A remote-controlled mower carries its electronics on a thin floor at the back of the body. The floor's rear edge is free and needs an upstand that closes and stiffens it.

Datum: the floor's underside, at the middle of its rear edge.

- The floor is 2 mm thick and 764 mm wide, with rear corners of 80 mm radius.
- The body's side plates begin 100 mm forward of the datum. Their outer faces are 768 mm apart, and the upstand joins them flush.
- A removable cover hangs above. Its lower edge is 34 mm up at the rear and rises 0.575 mm per mm forward. It must come off without touching the upstand.
- Loads: knocks from branches, and the floor's own shaking.
- Wet grass and hosing. The floor drains through two 9 mm holes of its own, 14 mm forward of the datum and 100 mm to each side.
- 300 a year.

The upstand has to follow the floor round two corners and stay under a sloping cover. One strip of 2 mm S235 does it, laser cut and rolled to an 82 mm outside radius at the corners, so that it lies against the floor's 80 mm edge. It is welded to the floor and side plates, then powder coated with them.

The lower edge is flush with the floor's underside. The top is 24 mm up across the back and climbs at the cover's own slope to about 83 mm at the side plates. That leaves a gap of 10 to 11 mm under the cover and gives the most height where the strip joins the plates. Even the low part makes an angle section with the floor, which is far stiffer than a bare 2 mm edge. The strip has no holes or flanges, so the flat blank is a single outline about 900 mm long.

The model, in build123d:

```python
"""Rear wall, in the mower's coordinates: x to its right, y forward, z up. The brief's datum lies at (0, -664, 207)."""

import math
from build123d import *

LIGHT = 2
BODY_X = 384  # outer face of the side plates
REAR_Y, CORNER_R, WALL_END_Y, WALL_TOP, WALL_RISE = -666, 82, -564, 231, 0.575
FLOOR_Z = 207


def both_halves(corners):
    """A symmetric outline from the corners of its right half."""
    return [*corners, *[(-c[0], *c[1:]) for c in corners[::-1]]]


def path(points, radii, closed=False):
    """A wire through points, with each corner rounded by its radius."""
    turns, count = [], len(points)
    for k, (p, r) in enumerate(zip(points, radii)):
        if not r or not closed and k in (0, count - 1):
            turns.append([p])
            continue
        a, b = (points[k - 1] - p).normalized(), (points[(k + 1) % count] - p).normalized()
        half = math.radians(a.get_angle(b)) / 2
        turns.append([p + a * (r / math.tan(half)), p + (a + b).normalized() * (r / math.sin(half) - r), p + b * (r / math.tan(half))])
    edges = []
    for k, turn in enumerate(turns):
        if len(turn) == 3:
            edges.append(Edge.make_three_point_arc(*turn))
        following = turns[(k + 1) % count][0]
        if (closed or k < count - 1) and (following - turn[-1]).length > 1e-6:
            edges.append(Edge.make_line(turn[-1], following))
    return Wire(edges)


def contour(corners, radius=0):
    """A sketch face through corners (u, v) or (u, v, radius)."""
    if sum(a[0] * b[1] - a[1] * b[0] for a, b in zip(corners, [*corners[1:], corners[0]])) < 0:
        corners = corners[::-1]
    return Face(path([Vector(c[0], c[1]) for c in corners], [c[2] if len(c) > 2 else radius for c in corners], closed=True))


def skin(former, trim, t):
    """Sheet of thickness t just under that part of the former's surface which lies within trim."""
    plates = []
    for face in former.faces():
        kept = face & trim
        for patch in kept.faces() if kept else []:
            plates.append(Solid.thicken(patch, -t, normal_override=face.normal_at(patch.center())))
    return plates[0].fuse(*plates[1:])


def prism(sketch, plane, length):
    """A sketch face laid on a plane and drawn out along the plane's normal."""
    return Solid.extrude(plane * sketch, plane.z_dir * length)


def rear_former(grow):
    return prism(contour(both_halves([(BODY_X + grow, REAR_Y - grow, CORNER_R + grow), (BODY_X + grow, 0)])), Plane.XY.offset(100), 500)


top = lambda y: WALL_TOP + WALL_RISE * (y - REAR_Y)
side = contour([(REAR_Y - 10, FLOOR_Z), (WALL_END_Y, FLOOR_Z), (WALL_END_Y, top(WALL_END_Y)), (REAR_Y - 10, top(REAR_Y - 10))])
with BuildPart() as wall:
    add(skin(rear_former(0), prism(side, Plane.YZ.offset(-500), 1000), LIGHT))

result = wall.part
```
